- Grips and throws plastic balls of 17 mm; two such wheels work as a pair, one each side of the ball's path.
- The axes are parallel and 53 mm apart.
- Each tyre sits on an aluminium hub, Ø31 over a length of 13 mm, with a Ø33 lip at one end.
- The pair turns at 15,000 rpm and must throw at 24 m/s or more, eight balls a second.
- Each wheel runs in a Ø41 pocket.
- Dry indoor use; the tread wears and is replaced.
- Four a year, plus spares.

Grip comes from squeezing the ball. At Ø38 the two treads leave 53 − 38 = 15 mm, so a 17 mm ball presses 1 mm into each. The rim then runs at 29.8 m/s, which leaves a fifth for slip above the 24 m/s asked, and the pocket keeps 1.5 mm of room.

Polyurethane (TPU) grips a smooth ball and resists wear. For a handful a year I turn it from tube, with no mould: 13 mm long to fill the hub's seat, with edges eased by 0.6 mm.

Spinning loads the tyre by itself: 1,200 kg/m³ x (27 m/s)² is 0.9 MPa of hoop stress, enough to stretch something this soft away from its hub. A press fit would let go, so the tyre is bonded. The bore is Ø31.1, which leaves 0.05 mm all round for the adhesive.

The part in build123d (millimetres):

```python
"""Small tyre."""

from build123d import *

EDGE_BREAK = 0.4
SMALL_TYRE_D = 38
SMALL_HUB_D = 31
SMALL_TYRE_H = 13
GLUE_PLAY = 0.1


def outline(corners, radius=0, plane=Plane.XY):
    with BuildSketch() as shape:
        with BuildLine():
            Polyline(*corners, close=True)
        make_face()
        if radius:
            fillet(shape.vertices(), radius)
    face = shape.face()
    return plane * (face if face.normal_at().Z > 0 else -face)


def rectangle(xs, ys):
    return [(xs[0], ys[0]), (xs[1], ys[0]), (xs[1], ys[1]), (xs[0], ys[1])]


def eased(section, size=EDGE_BREAK):
    """A turned section (r, z), given anticlockwise, with its outside corners chamfered."""
    points = []
    for before, corner, after in zip(section[-1:] + section[:-1], section, section[1:] + section[:1]):
        back, ahead = Vector(before) - Vector(corner), Vector(after) - Vector(corner)
        if corner[0] > 0 and ahead.normalized().cross(back.normalized()).Z > 0.99 and min(back.length, ahead.length) > 2.1 * size:
            points += [tuple(Vector(corner) + leg.normalized() * size)[:2] for leg in (back, ahead)]
        else:
            points.append(corner)
    return points


def lathe(section, mode=Mode.ADD):
    revolve(outline(section, plane=Plane.XZ), Axis.Z, mode=mode)


SMALL_TYRE_SECTION = eased(rectangle(((SMALL_HUB_D + GLUE_PLAY) / 2, SMALL_TYRE_D / 2), (0, SMALL_TYRE_H)), 0.6)
section = SMALL_TYRE_SECTION

with BuildPart() as part:
    lathe(section)

result = part.part
```
